Outer bar of the left upper arm in a worn lifting frame. From the shoulder axle, downward:
- 0: shoulder joint, the arm's only one. 14 mm pin, two bushes of 16 mm outside diameter, cheeks spaced for a bar 12 mm thick.
- 36: M3 post for an angle sensor, on the outside.
- 80 and 104: M5 screws of a band round the arm. Below it, an inner bar shares the load.
- 128 and 145: M5 screws of a hose manifold's plate, outside.
- 225: elbow axle. 10 mm pin, bush of 12 mm outside diameter, bar 6 mm thick.

At both joints the bar's outer face lies in the same plane. Both ends mesh with neighbours 36 mm away: module 2, 18 teeth to the circle. Stop pins: 6 mm, 7.7 forward of the shoulder axle and 18.5 below; 4 mm, 12.2 rearward of the elbow axle and 15.9 above.

Load: 200 N down on the forearm, 56 mm inward of the bar and up to 200 mm forward of it. Two a year.

The load hangs 56 mm to the inside, so it bends the bar sideways with 200 × 0.056 = 11 N m all the way down to the band. The weakest section is at the band's upper screw, where 21 × 6 mm of metal remains: 11,200/126 = 89 MPa. The load also lies up to 200 mm forward. With the arm hanging against the shoulder's rear stop, that bends the bar edgewise with 200 × 0.2 = 40 N m. The same section has 6 × (26³ − 5³)/(12 × 13) = 671 mm³ that way: 40,000/671 = 60 MPa. Together they make 149 MPa at the bar's edge, still within the 276 MPa at which 6061-T6 yields.

Two thicknesses are called for, so I cut the outline, teeth included, from 12 mm plate by laser and mill the lower part to 6 mm. The step lies 56 mm below the shoulder axle, between the sensor's post and the band. All milling is on the inner side, which leaves the outer face flat. A 3 mm radius eases the step.

The bar is 26 mm wide. Bosses widen it at both stop pins, whose holes are reamed 0.02 mm under size for a press fit. Bush bores are reamed in the same jig, since the teeth depend on the axles' position. The M3 and M5 holes are tapped, so no nuts lie against the arm.

CAD program (FreeCAD, mm):

```python
"""Left upper arm bar."""

import math

import FreeCAD as App
import Part
from FreeCAD import Vector

ELBOW_RANGE = (30, 120)
ARM_L = 225
BAR_W, BAR_T, HEAVY_T = 26, 6, 12
STEP_Y, STEP_R = (HEAVY_T - BAR_T) / 2, 3  # a bar with a heavy end is flush outside
MODULE, TEETH, CUT_TEETH, BACKLASH = 2, 18, 9, 0.3
AXLES, TWIN_TRAVEL = MODULE * TEETH, 90
BUSH_WALL = 1
LEAD_IN = 0.4
STOP_R = 20
STOP_BOSS_R = 6
HEAVY_BOSS_R = 8
DOWEL_PRESS = 0.02
POT_POST_Z = -36


class Twin:
    """The sizes of one build of the joint"""

    def __init__(self, pin_d, stop_d):
        self.bore = pin_d + 2 * BUSH_WALL
        self.stop_hole = stop_d - DOWEL_PRESS


LIGHT = Twin(pin_d=10, stop_d=4)
HEAVY = Twin(pin_d=14, stop_d=6)
ARM_STEP_Z = -56
ARM_BAND_SCREWS = (-12, 12)
ARM_BAND_Z = -92
MANIFOLD_PLATE_SCREWS = (-128, -145)

Y = Vector(0, 1, 0)
OUTSIDE = STEP_Y - HEAVY_T / 2


def polar(r, angle):
    return r * math.cos(math.radians(angle)), r * math.sin(math.radians(angle))


def on_face(x, z):
    """A point on the outside face of the bar."""
    return Vector(x, OUTSIDE, z)


def plate(curves):
    """A closed outline on the outside face, as thick as the heavy end."""
    wire = Part.Wire([curve.toShape() for curve in curves])
    return Part.Face(wire).extrude(Y * HEAVY_T)


def holes(d, *spots):
    """Holes square to the bar, right through it."""
    return [Part.makeCylinder(d / 2, 2 * HEAVY_T, Vector(x, -BAR_T, z), Y) for x, z in spots]


def mouths(d, z, t):
    """Lead-in chamfers on both ends of a hole through a plate t thick."""
    wide, narrow = d / 2 + LEAD_IN, d / 2 - LEAD_IN
    return [
        Part.makeCone(wide, narrow, 2 * LEAD_IN, on_face(0, z), Y),
        Part.makeCone(wide, narrow, 2 * LEAD_IN, on_face(0, z) + Y * t, -Y),
    ]


def stop_at(first_bend):
    """Where the stop pin sits in the lower bar of a twin joint whose travel begins at first_bend."""
    return polar(STOP_R, -90 - first_bend / 2 - TWIN_TRAVEL / 4)


def facing(stop, axle_z=0):
    """The upper bar's stop pin. Both axles reach their stops together, so that the teeth don't bear the blow."""
    return stop[0], axle_z - stop[1]


def boss(at, r=STOP_BOSS_R):
    x0, x1 = sorted((0, at[0]))
    z = at[1]
    return plate([
        Part.LineSegment(on_face(x0, z + r), on_face(x1, z + r)),
        Part.Arc(on_face(x1, z + r), on_face(x1 + r, z), on_face(x1, z - r)),
        Part.LineSegment(on_face(x1, z - r), on_face(x0, z - r)),
        Part.Arc(on_face(x0, z - r), on_face(x0 - r, z), on_face(x0, z + r)),
    ])


SHOULDER_STOP = stop_at(0)
FOREARM_STOP = stop_at(-ELBOW_RANGE[1])


def toothed_end(way):
    """Involute sector that points up (90) or down (-90); a quarter pitch off centre, so that any two ends mesh."""
    pitch_r, pressure = AXLES / 2, math.radians(20)
    base_r, root_r, tip_r = pitch_r * math.cos(pressure), pitch_r - 1.25 * MODULE, pitch_r + MODULE

    def half(r):
        roll = math.acos(min(base_r / r, 1))
        return math.degrees((math.pi * MODULE - BACKLASH) / 4 / pitch_r + math.tan(pressure) - pressure - math.tan(roll) + roll)

    def flank(side):
        return [on_face(*polar(r, side * half(r))) for r in (root_r - 1, base_r, pitch_r, tip_r)]

    root_a, base_a, pitch_a, tip_a = flank(1)
    root_b, base_b, pitch_b, tip_b = flank(-1)
    tooth = plate([
        Part.LineSegment(root_a, base_a),
        Part.Arc(base_a, pitch_a, tip_a),
        Part.LineSegment(tip_a, tip_b),
        Part.Arc(tip_b, pitch_b, base_b),
        Part.LineSegment(base_b, root_b),
        Part.LineSegment(root_b, root_a),
    ])
    pitch = 360 / TEETH
    start = way + pitch / 4 - pitch * (CUT_TEETH - 1) / 2
    teeth = [tooth.rotated(Vector(0, 0, 0), -Y, start + i * pitch) for i in range(CUT_TEETH)]
    return Part.makeCylinder(root_r, HEAVY_T, on_face(0, 0), Y).multiFuse(teeth)


def up_the_bar(middle, offsets=(0,)):
    return [(0, middle + z) for z in offsets]


def stepped_bar(outline, step_z):
    """Heavy at its top, and milled down from the inside to the light joint's thickness below step_z."""
    milled = Part.makeBox(4 * BAR_W, HEAVY_T, ARM_L, Vector(-2 * BAR_W, BAR_T / 2, step_z - ARM_L))
    corner = [
        e for e in milled.Edges
        if abs(e.CenterOfMass.y - BAR_T / 2) < 1e-6 and abs(e.CenterOfMass.z - step_z) < 1e-6
    ]
    return outline.cut(milled.makeFillet(STEP_R, corner))


ELBOW_STOP = facing(FOREARM_STOP, -ARM_L)

bar = Part.makeBox(BAR_W, HEAVY_T, ARM_L, on_face(-BAR_W / 2, -ARM_L))
outline = bar.multiFuse([
    toothed_end(90),
    toothed_end(-90).translated(Vector(0, 0, -ARM_L)),
    boss(SHOULDER_STOP, HEAVY_BOSS_R),
    boss(ELBOW_STOP),
]).removeSplitter()

part = stepped_bar(outline, ARM_STEP_Z)
cuts = (
    holes(HEAVY.bore, (0, 0))
    + mouths(HEAVY.bore, 0, HEAVY_T)
    + holes(LIGHT.bore, (0, -ARM_L))
    + mouths(LIGHT.bore, -ARM_L, BAR_T)
    + holes(HEAVY.stop_hole, SHOULDER_STOP)
    + holes(LIGHT.stop_hole, ELBOW_STOP)
    + holes(3, (0, POT_POST_Z))
    + holes(5, *up_the_bar(ARM_BAND_Z, ARM_BAND_SCREWS), *up_the_bar(0, MANIFOLD_PLATE_SCREWS))
)
for tool in cuts:
    part = part.cut(tool)

result = part.removeSplitter()
Part.show(result)
```
